This shaft carries the pointer of a dial vacuum gauge and is turned by a toothed sector. Levels are from the front face of the movement's rear plate.

- A 25.8° swing of the sector must give 258° at the pointer.
- Sector: part of a 100-tooth wheel, module 0.3, 20°, profile shift -0.4, between levels 1.6 and 2.2, on an axis 16.5 mm away.
- Bearings: 1.5 mm reamed holes in 0.8 mm plates, the rear one behind level 0, the front one from level 7. Play 0.03 mm; some end play.
- Hairspring collet: 2.0 mm bore, 3.4 mm long, fixed with its rear face at level 2.9.
- Pointer hub: 1:20 taper bore, 1.40 mm at its wide end, level 11.5, and 2.1 mm long. It is pushed on with about 30 N, and must come off again for setting.
- The shaft must end below level 15.5.
- Spring torque up to 0.031 N mm; dry; -50 to +60 °C.
- 50,000 a year.

Ten times the sector's angle from a 100-tooth wheel means ten teeth. So small a pinion is best cut directly on its shaft: I turn the whole shaft from free-cutting C360 brass and hob the teeth.

Ten teeth at 20 degrees would be undercut. A profile shift of +0.4 all but removes that, and with the wheel's -0.4 it keeps the axes 16.5 mm apart. The teeth are 2 mm long for a sector 0.6 mm thick, so end play does not matter. Their roots are 2.49 mm across and the shaft is 2.025 mm, so the hob runs out freely at both ends.

The same 2.025 mm is a press fit for the collet, which stops against the teeth. Pivots of 1.47 mm give the 0.03 mm of play, and the shoulders leave 0.15 mm at each plate.

In front, a 4 mm long 1:20 taper takes the hub. It starts at level 10.1, which makes it 1.47 - 1.4 / 20 = 1.40 mm across at level 11.5, the same as the hub's bore. Started at level 10.4, it would be 1.415 mm across there, 0.015 mm more than the bore, and 30 N closes hardly any of that: the hub would stop about 0.015 x 20 = 0.3 mm too far forward. Pressing it on with 30 N puts 30 / (π/4 x 1.40²) = 19 MPa in the shaft, which is harmless.

CAD program (build123d, mm):

```python
"""Pinion. z = 0 is the brief's level 3: the rear plate's front face is at z = -3."""

from math import acos, cos, degrees, radians, sin, tan
from build123d import *

STEP_LEVEL = 4
END_PLAY = 0.15
MODULE = 0.3
PINION_TEETH = 10
PRESSURE_ANGLE = 20
SHIFT = 0.4
PINION_BACKLASH = 0.02
PLATE_GAP = 7
SHAFT_D, PIVOT_HOLE, PIVOT_L, PIVOT_PLAY, TIGHT = 2, 1.5, 1.1, 0.03, 0.025
TEETH_LEVELS = (-2.1, -0.1)
TAPER = 1 / 20
TAPER_LEVELS = (7.1, 11.1)  # 1.40 across at z = 8.5, as the hub's bore is there


def radial(r, angle):
    return Vector(r * cos(radians(angle)), r * sin(radians(angle)))


REAR_LEVEL = STEP_LEVEL - PLATE_GAP
PIVOT_D = PIVOT_HOLE - PIVOT_PLAY
PIVOT, SHAFT_REAR, SHAFT_FRONT = (PIVOT_D, PIVOT_L), REAR_LEVEL + END_PLAY, STEP_LEVEL - END_PLAY


def stepped(start, *steps):
    """A round piece along z from start; each step is (diameter, length)."""
    with BuildPart() as piece:
        for d, length in steps:
            with BuildSketch(Plane.XY.offset(start)):
                Circle(d / 2)
            extrude(amount=length)
            start += length
    return piece.part


def tip_radius(teeth, shift):
    return MODULE * (teeth / 2 + 1 + shift)


def gear(teeth, shift, backlash, count):
    """A root disc with count involute teeth, the middle one on +x."""
    pitch, tip, alpha = MODULE * teeth / 2, tip_radius(teeth, shift), radians(PRESSURE_ANGLE)
    base, root = pitch * cos(alpha), tip - 2.25 * MODULE
    half = 90 / teeth + degrees((shift * MODULE * tan(alpha) - backlash / 2) / pitch + tan(alpha) - alpha)
    radii = [max(base, root) + (tip - max(base, root)) * k / 4 for k in range(5)]
    flank = [(r, half - degrees(tan(acos(base / r)) - acos(base / r))) for r in radii]
    with BuildSketch() as tooth:
        with BuildLine():
            right, left = Spline([radial(r, -a) for r, a in flank]), Spline([radial(r, a) for r, a in flank])
            ThreePointArc(right @ 1, (tip, 0), left @ 1)
            Polyline(left @ 0, (0, 0), right @ 0)
        make_face()
    with BuildSketch() as wheel:
        Circle(root)
        with PolarLocations(0, count, -(count // 2) * 360 / teeth, count * 360 / teeth):
            add(tooth.sketch)
    return wheel.sketch


def taper(less=0):
    """The pointer's seat on the pinion shaft."""
    low, high = TAPER_LEVELS
    with BuildPart() as cone:
        with Locations((0, 0, (low + high) / 2)):
            Cone((PIVOT_D - less) / 2, (PIVOT_D - less - TAPER * (high - low)) / 2, high - low)
    return cone.part


with BuildPart() as pinion:
    add(stepped(SHAFT_REAR - PIVOT_L, PIVOT, (SHAFT_D + TIGHT, SHAFT_FRONT - SHAFT_REAR), (PIVOT_D, TAPER_LEVELS[0] - SHAFT_FRONT)))
    add(taper())
    with BuildSketch(Plane.XY.offset(TEETH_LEVELS[0])):
        add(gear(PINION_TEETH, SHIFT, PINION_BACKLASH, PINION_TEETH))
    extrude(amount=TEETH_LEVELS[1] - TEETH_LEVELS[0])

result = pinion.part
```
